- The left hand's pistol grip on a hand-moved control arm, with a trigger for the index finger.
- Datum: wrist centre; x to the right, y back, z up.
- Mount: plate 16 wide, back face at y = 38, down to z = -47. M2 x 8 screws come through it at x ±4.5, z -26 and -40, and stand out 3.5.
- Trigger sensor: 25 across, axis along x at y 50, z -69, from x = -2.5 to 19.5. Front flat at y = 38.5, M2 threads at x 2.5, z -65.5 and -72.5.
- Trigger blade, pulled: 11 wide, 4 thick, on an arc through (y, z) = (59, -57), (72, -60), (85, -66). It must seat here. For calibration, two M2 x 12 screws come up through it at x ±3.2, y 64, to z = -47.5.
- Trigger disc: 24 across, on the sensor's axis, from x = -3 to -9.5. The 0.8 mm leg of its return spring stands up at x -4.9, y 43, to z = -53.5, and leans forward on the grip.
- A lead comes down from x 2.5, y 48, z -15 to the sensor; its plug needs a 6 mm hole.
- Loads: 50 N finger pull, 5 N m from the hand.
- 200 a year.

A hand shape with a tunnel and a seat for the trigger, at 200 a year, calls for powder-printed nylon. It is printed on its side, so that the layers run along the handle.

The handle is oval, up to 18 mm wide and 20 thick, and runs back to y = 157. A finger guard and a 10 mm ring lie below it. The slot between handle and guard is at most 13 mm wide, too narrow for fingers to close round the handle, so the hand holds both together, about 40 mm deep. The frame is 16 mm wide, like the mount, and takes four M2 heat-set inserts, since threads in nylon would wear.

A nose 19 mm wide drops in front of the sensor. Its two screw holes are 3.7 mm wide for brass sleeves, so the screws clamp metal and do not creep loose.

The blade's seat is 10 mm long and curved to match it. A 50 N pull at mid-blade presses it with under 1 MPa. The lead runs down a 6 mm tunnel and out at the sensor's side. Two more inserts under the frame let screws lock the trigger for calibration.

CAD program (CadQuery, mm):

```python
"""Grip left: drawn as the right one, with x reversed, and mirrored at the end."""

import math
import cadquery as cq

TRIGGER_Y, TRIGGER_Z = 50, -69  # from the wrist
PRINTED_CLEAR = 2.4  # for M2 in sintered pieces
INSERT_LENGTH = {2: 4, 3: 6, 4: 5}  # heat-set inserts, 1 mm larger than their thread
MODULE_FLATS = 23
FLAT_HOLE_Z, FLAT_HOLE_PITCH = 5, 7
FLAT_GRIP = 5
NOTCH_D, PLUG_HOLE_D = 4, 6  # a plug passes the larger one
MOUNT_FRONT = 31
MOUNT_BACK = 38
MOUNT_END = -47
MOUNT_SPOTS = [(x, z) for x in (-4.5, 4.5) for z in (-26, -40)]
GRIP_W, NOSE_W, GRIP_EDGE, GRIP_TIP = 16, 19, 2, -92
GRIP_OUTLINE = [(38, -12), (66, -18), (82, -18), (110, -3), (140, 7), (153, 4), (153, -14), (96, -43), (76, -46), (70, -46), (66, -52.5), (38, -52.5)]
FINGER_SLOT = [(78, -34), (88, -24), (110, -9), (130, -2), (134, -15), (92, -35)]
HANDLE_ROWS = [(54, -34, 25, 6.5, 9), (68, -29, 28, 7.6, 10), (82, -22, 38, 8.6, 10), (96, -11, 37, 9, 9.5), (112, -1, 27, 9, 9.5), (129, 5, 12, 9, 9.5),
               (144, 6.5, 0, 8.8, 9.5), (153, 5.5, -5, 7.5, 8), (157, 5, -5, 4, 4.5)]  # y, z, slope, half width, half thickness
RING_AT, RING_D, RING_BORE = (89, -43.5), 19, 10
NOSE_CURL, NOSE_HEEL, NOSE_GUSSET = [(35, -93), (42, -86), (42, -83)], -81.5, (-59, -56)
DIMPLE_AT, DIMPLE_D = (48, -34), 6
TUNNEL_AT, TUNNEL_EXIT = (-2.5, 48, -15), -48.5  # the trigger's lead runs down inside the grip and out at its side
LIMITER_D, LIMITER_FLANGE = 3.5, (4.6, 0.5)  # brass sleeves take the pull of the trigger module's screws
TRIGGER_FACE = 2.5
TRIGGER_D = 24
BLADE_T = 4
BLADE_LINE = [(9, 12), (22, 8.8), (35, 3)]
BLADE_SEAT, BLADE_SEAT_W = (59, 69), 12.6  # the grip takes the finger's force here
LOCK_SPOTS, LOCK_Z, LOCK_GRIP, LOCK_DEPTH = [(-3.2, 64), (3.2, 64)], -55.3, 4.2, 10  # for two M2 x 12 that hold the trigger during calibration only
SPRING_R = 7
SPRING_WIRE = 0.8
UP, DOWN, LEFT, RIGHT, FRONT = (0, 0, 1), (0, 0, -1), (-1, 0, 0), (1, 0, 0), (0, -1, 0)


def holes(spots, way, d, depth, above=0):
    """Round holes in a surface that faces that way: they go depth into it, and clear what lies up to above over it."""
    way = cq.Vector(way)
    return cq.Compound.makeCompound(
        [cq.Solid.makeCylinder(d / 2, depth + above, cq.Vector(spot) - way * depth, way) for spot in spots]
    )


def across(width):
    """A workplane for side views that are extruded to that width, half of it on each side."""
    return cq.Workplane("YZ", origin=(-width / 2, 0, 0))


def closed(points):
    return [*points, points[0]]


def make_nose(seat, under):
    spring_seat = TRIGGER_Y - SPRING_R - SPRING_WIRE / 2
    gusset = [(seat, NOSE_HEEL), (seat, NOSE_GUSSET[0]), (spring_seat, NOSE_GUSSET[1]), (spring_seat, under + 2)]
    side = [(seat, MOUNT_END - 0.2), (MOUNT_FRONT, MOUNT_END - 0.2), (MOUNT_FRONT, GRIP_TIP - 1), *NOSE_CURL, *gusset]
    front = (
        cq.Sketch()
        .polygon(closed([
            (-GRIP_W / 2, MOUNT_END), (-NOSE_W / 2, MOUNT_END - 12), (-NOSE_W / 2, GRIP_TIP),
            (NOSE_W / 2, GRIP_TIP), (NOSE_W / 2, MOUNT_END - 12), (GRIP_W / 2, MOUNT_END),
        ]))
        .vertices("<Y")
        .fillet(NOSE_W / 2 - 0.5)
    )
    return (
        across(2 * NOSE_W).polyline(side).close().extrude(2 * NOSE_W)
        .intersect(cq.Workplane("XZ").placeSketch(front).extrude(-TRIGGER_Y))
        .faces("<Y").edges()
        .filter(lambda edge: edge.Center().z < MOUNT_END - 1)
        .fillet(GRIP_EDGE)
    )


def make_frame():
    """Frame and finger guard."""
    ring_corner = cq.selectors.NearestToPointSelector((RING_AT[0] - RING_D / 2, RING_AT[1], 0))  # stays sharp
    side = (
        cq.Sketch()
        .polygon(closed(GRIP_OUTLINE[::-1]))
        .push([RING_AT])
        .circle(RING_D / 2)
        .reset()
        .clean()
        .vertices(cq.selectors.StringSyntaxSelector("not <X") - ring_corner)
        .fillet(3)
    )
    slot = cq.Sketch().polygon(closed(FINGER_SLOT[::-1])).vertices().fillet(3)
    return (
        across(GRIP_W).placeSketch(side).extrude(GRIP_W)
        .cut(across(GRIP_W).placeSketch(slot).extrude(GRIP_W))
        .edges()
        .filter(lambda edge: abs(edge.Center().x) > 1 and edge.Center().y > MOUNT_BACK + 0.1)
        .fillet(GRIP_EDGE)
    )


def make_handle():
    rows = []
    for y, z, slope, half_width, half_thickness in HANDLE_ROWS:
        normal = cq.Vector(0, math.cos(math.radians(slope)), math.sin(math.radians(slope)))
        rows.append(cq.Wire.makeEllipse(half_width, half_thickness, cq.Vector(0, y, z), normal, cq.Vector(RIGHT)))
    return cq.Workplane(obj=cq.Solid.makeLoft(rows))


def make_blade_seat(under):
    """The seat of the trigger's blade."""
    blade = cq.Edge.makeThreePointArc(*[cq.Vector(x, y, 0) for x, y in BLADE_LINE])
    center = blade.arcCenter()
    return (
        across(BLADE_SEAT_W)
        .center(sum(BLADE_SEAT) / 2, under - 2)
        .rect(BLADE_SEAT[1] - BLADE_SEAT[0], 16)
        .extrude(BLADE_SEAT_W)
        .cut(
            across(BLADE_SEAT_W)
            .center(TRIGGER_Y + center.x, TRIGGER_Z + center.y)
            .circle(blade.radius() + BLADE_T / 2)
            .extrude(BLADE_SEAT_W)
        )
    )


def make_grip_right():
    seat, under = TRIGGER_Y - MODULE_FLATS / 2, GRIP_OUTLINE[-1][1]
    grip = make_frame().union(make_handle()).union(make_nose(seat, under)).union(make_blade_seat(under))

    grip = grip.cut(holes([(GRIP_W, *RING_AT)], RIGHT, RING_BORE, 2 * GRIP_W))
    for side in (-1, 1):
        grip = grip.cut(
            cq.Solid.makeCone(DIMPLE_D / 2, DIMPLE_D / 2 + 0.8, 0.8, cq.Vector(side * (GRIP_W / 2 - 0.8), *DIMPLE_AT), cq.Vector(side, 0, 0))
        )

    # the trigger module, and the two screws that go into the flat of its housing
    flat_screws = [(TRIGGER_FACE - FLAT_HOLE_Z, seat - FLAT_GRIP, TRIGGER_Z + z) for z in (-FLAT_HOLE_PITCH / 2, FLAT_HOLE_PITCH / 2)]
    grip = (
        grip.cut(holes([(TRIGGER_FACE, TRIGGER_Y, TRIGGER_Z)], LEFT, TRIGGER_D + 1.4, GRIP_W))
        .cut(holes(flat_screws, FRONT, LIMITER_D + 0.2, FLAT_GRIP))
        .cut(holes(flat_screws, FRONT, LIMITER_FLANGE[0] + 0.4, LIMITER_FLANGE[1], MOUNT_FRONT))
    )

    tunnel_exit = (  # the tunnel's way out
        cq.Workplane("YZ", origin=(TUNNEL_AT[0], TUNNEL_AT[1], under))
        .slot2D(2 * (TUNNEL_EXIT - under) + NOTCH_D, NOTCH_D, 90)
        .extrude(-GRIP_W / 2)
    )
    grip = grip.cut(holes([TUNNEL_AT], UP, PLUG_HOLE_D, TUNNEL_AT[2] - under, PLUG_HOLE_D)).cut(tunnel_exit)

    mount_inserts = [(x, MOUNT_BACK, z) for x, z in MOUNT_SPOTS]
    lock_inserts = [(x, y, LOCK_Z) for x, y in LOCK_SPOTS]
    return (
        grip.cut(holes(mount_inserts, FRONT, 3, INSERT_LENGTH[2] + 1))
        .cut(holes(lock_inserts, DOWN, 3, INSERT_LENGTH[2] + 1, LOCK_GRIP))
        .cut(holes(lock_inserts, DOWN, PRINTED_CLEAR, LOCK_DEPTH))
    )


result = make_grip_right().mirror("YZ")
```
